Job: keep the end turns of a motor coil off the steel, and stop them from sliding off the tooth. One sits on each end of twelve teeth, so 2.4 million a year.

Take the tooth's end face as height zero, and radii from the motor's axis. The tooth is 4.4 mm wide, and has a 1.2 mm hole at radius 25. The coil lies between radius 17.18 and 24.42: 55 turns of 0.56 mm enamelled wire, wound under tension. Slot paper of 0.18 mm covers both flanks, so the coil's inside is 4.76 wide. The paper stands 0.4 above the tooth beside the flanks, and 2.5 above it further than 2.7 from the centreline. A circuit board rests at height 5. The next tooth is 30° away, and the stator's bore has a radius of 16. The winding may reach 130 °C; everything is later potted in epoxy.

At 2.4 million a year this is a moulding. PBT-GF30 V0 stands 130 °C, and is stiff enough for thin walls under wire tension.

A saddle 0.9 mm thick lifts the wire off the steel. Its edges are rounded to 0.45 mm, so the enamel doesn't bend over a corner. It is 4.76 mm wide, flush with the paper, so the first layer runs straight from slot to end turn.

Two cheeks, 5 mm high, hold the coil in and carry the board. The inner one is 1 mm thick and 8.2 wide, which leaves about 0.45 mm to its neighbour on the next tooth. The outer one is 0.85 thick and 9 wide.

A peg of 1.1 mm, 1.5 long, locates it in the tooth's hole. Shallow rebates on the underside and at the cheeks take the paper's ends, so that the paper tucks in and leaves no bare steel between the two.

CAD program (CadQuery, mm):

```python
"""Insulator."""

import math
import cadquery as cq

BORE_D = 56
TEETH = 12
STATOR_D = BORE_D + 0.09
STACK_L = 45
TOOTH_W = 4.4
SLOT_IN = 17
SLOT_OUT = 24.6
SLOT_R = 0.3
TOOTH_HOLE_AT = 25
TOOTH_PEG_D = 1.1
TOOTH_PEG_L = 1.5
LINER_T, LINER_LAP, LINER_CUFF, LINER_CUFF_Y, LINER_FLAP_END = 0.18, 0.4, 2.5, 2.7, 15.8
LINER_L = STACK_L + 2 * LINER_CUFF
SADDLE_T, SADDLE_R, CHEEK_H = 0.9, 0.45, 5
CHEEK_IN_T, CHEEK_IN_W, CHEEK_OUT_T, CHEEK_OUT_W = 1, 8.2, 0.85, 9
COIL_GAP = 2 * LINER_T + 0.04  # two flaps of paper part the phases
COIL_IN, COIL_OUT = SLOT_IN + LINER_T, SLOT_OUT - LINER_T
COIL_WINDOW = (TOOTH_W + 2 * LINER_T, STACK_L + 2 * SADDLE_T, SADDLE_R)


def lean(height, angle):
    return height * math.tan(math.radians(angle))


def coil_edge(x, beyond=0.0):
    """A point on the side of the coil that faces the next one."""
    return x, lean(x, 180 / TEETH) - COIL_GAP / 2 + beyond


def make_slot_liner():
    """It wraps one side of a coil: over shoe, tooth flank and yoke, then back between the phases as a flap."""
    flank, tip = TOOTH_W / 2, coil_edge(SLOT_IN, -0.1)[1]
    sleeve = (
        cq.Workplane("XY")
        .polyline([
            (SLOT_IN, tip), (SLOT_IN, flank), (SLOT_OUT, flank), coil_edge(SLOT_OUT, LINER_T),
            coil_edge(LINER_FLAP_END, LINER_T), coil_edge(LINER_FLAP_END), coil_edge(COIL_OUT),
            (COIL_OUT, flank + LINER_T), (COIL_IN, flank + LINER_T), (COIL_IN, tip),
        ])
        .close()
        .extrude(LINER_L / 2, both=True)
        .edges("|Z").edges("<Y").fillet(SLOT_R)
    )
    # Its ends stand out as cuffs, and are notched where the wire turns over the tooth
    notch = (
        cq.Workplane("XY", origin=(0, 0, STACK_L / 2 + LINER_LAP))
        .box(STATOR_D, 2 * LINER_CUFF_Y, LINER_CUFF, centered=(True, True, False))
    )
    return sleeve.cut(notch).cut(notch.mirror("XY"))


def make_insulator():
    """A saddle between two cheeks, pegged to the tooth's end face; the liners' ends tuck under it."""
    inner, outer = COIL_IN - CHEEK_IN_T / 2, COIL_OUT + CHEEK_OUT_T / 2
    part = (
        cq.Workplane("XY", origin=(inner, 0, 0))
        .box(outer - inner, COIL_WINDOW[0], SADDLE_T, centered=(False, True, False))
        .edges("|X").edges(">Z").fillet(SADDLE_R)
    )
    for x, thickness, width in ((inner, CHEEK_IN_T, CHEEK_IN_W), (outer, CHEEK_OUT_T, CHEEK_OUT_W)):
        cheek = cq.Workplane("XY", origin=(x, 0, 0)).rect(thickness, width).extrude(CHEEK_H, taper=0.6)
        part = part.union(cheek)
    peg = (
        cq.Workplane("XZ", origin=(TOOTH_HOLE_AT, 0, 0))
        .polyline([
            (0, -TOOTH_PEG_L), (TOOTH_PEG_D / 2 - 0.03, -TOOTH_PEG_L), (TOOTH_PEG_D / 2, 0),
            (TOOTH_PEG_D / 2 - 0.03, TOOTH_PEG_L), (0, TOOTH_PEG_L),
        ])
        .close()
        .revolve(360, (0, 0, 0), (0, 1, 0))
    )
    liner = make_slot_liner().translate((0, 0, -STACK_L / 2))
    return part.union(peg).cut(liner).cut(liner.mirror("XZ"))


result = make_insulator()
```
